On top of a refrigerator's crankcase, the tower encloses the upper guide rod of the drive and holds the plastic bushing in which that rod slides. Heights count from the crankcase's sealing face: above it is a 25 mm recess 2.5 mm deep, below it a 21.5 mm mouth for an O-ring and, from −3 mm, an M20 x 1 thread; the bushing, 15 mm across and 20 mm long, starts at −10.5 mm, the 9.95 mm rod rises to +30 mm, the yoke below comes up to −13 mm, and the pump's height limit is at +34.5 mm. The rod makes 72 strokes a minute for 10,000 hours with a side load of about 29 N, helium inside may reach 28 bar, and one tower goes into each of 400 pumps a year.

A rod guided at two ends binds if the upper bushing is off centre, and a thread alone does not centre well. So a 24.97 mm register fits the crankcase's 25 mm recess. Register, thread and bushing seat are turned in one chucking from 6061-T6 bar.

The closed bore ends 31.5 mm up, 1.5 mm above the rod's highest point. Above the bushing it narrows to 13 mm, which clears the rod and gives the bushing a shoulder. At the open end a thin rim is rolled inward over the bushing, so that it cannot creep out under 43 million strokes in 10,000 hours. The rim ends 1.7 mm above the yoke.

The O-ring sits round an 18.5 mm neck, where the wall round the bushing is thinnest at 1.75 mm. At 28 bar the tower is pushed up with 2.8 N/mm² × 363 mm² = 1.0 kN, which gives 11 N/mm² over the neck's 92 mm². The end wall is 3 mm thick.

The part in OpenSCAD (millimetres):

```openscad
// Tower.

$fn = 96;

M20F = [20, 1];
BOSS_DEPTH = 3;
TOWER_D = 25;
TOWER_H = 34.5;
TOWER_PLUG = 10.5;
TOWER_MOUTH = 21.5;
TOWER_BORE = [13, 31.5];
BUSH_D = 15;
BUSH_L = 20;
// rim of the tower, rolled over its bushing
LIP_D = 16.6;
LIP_BORE = 13.6;
LIP_T = 0.8;
BEVEL = 0.7;

rolled = true;

register = TOWER_D - 0.03;  // centres the tower in the crankcase
mouth = rolled ? LIP_BORE : BUSH_D;
rim = -TOWER_PLUG - LIP_T * (pow(LIP_D, 2) - pow(LIP_BORE, 2)) / (pow(LIP_D, 2) - pow(mouth, 2));

// Revolves a closed outline, its points given as [diameter, z].
module turned(outline) {
    rotate_extrude()
        polygon([for (p = outline) [p[0] / 2, p[1]]]);
}

turned([
    // outside, upward from the rim
    [mouth, rim],
    [LIP_D, rim],
    [LIP_D, -TOWER_PLUG],
    [M20F[0] - 2 * BEVEL, -TOWER_PLUG],
    [M20F[0], -TOWER_PLUG + BEVEL],
    [M20F[0], -BOSS_DEPTH],
    [TOWER_MOUTH - 3, -BOSS_DEPTH],
    [TOWER_MOUTH - 3, 0],
    [register, 0],
    [register, TOWER_H - BEVEL],
    [register - 2 * BEVEL, TOWER_H],
    [0, TOWER_H],
    // bore, downward from its blind end
    [0, TOWER_BORE[1]],
    [TOWER_BORE[0], TOWER_BORE[1]],
    [TOWER_BORE[0], BUSH_L - TOWER_PLUG],
    [BUSH_D, BUSH_L - TOWER_PLUG],
    [BUSH_D, -TOWER_PLUG],
    [mouth, -TOWER_PLUG],
]);
```
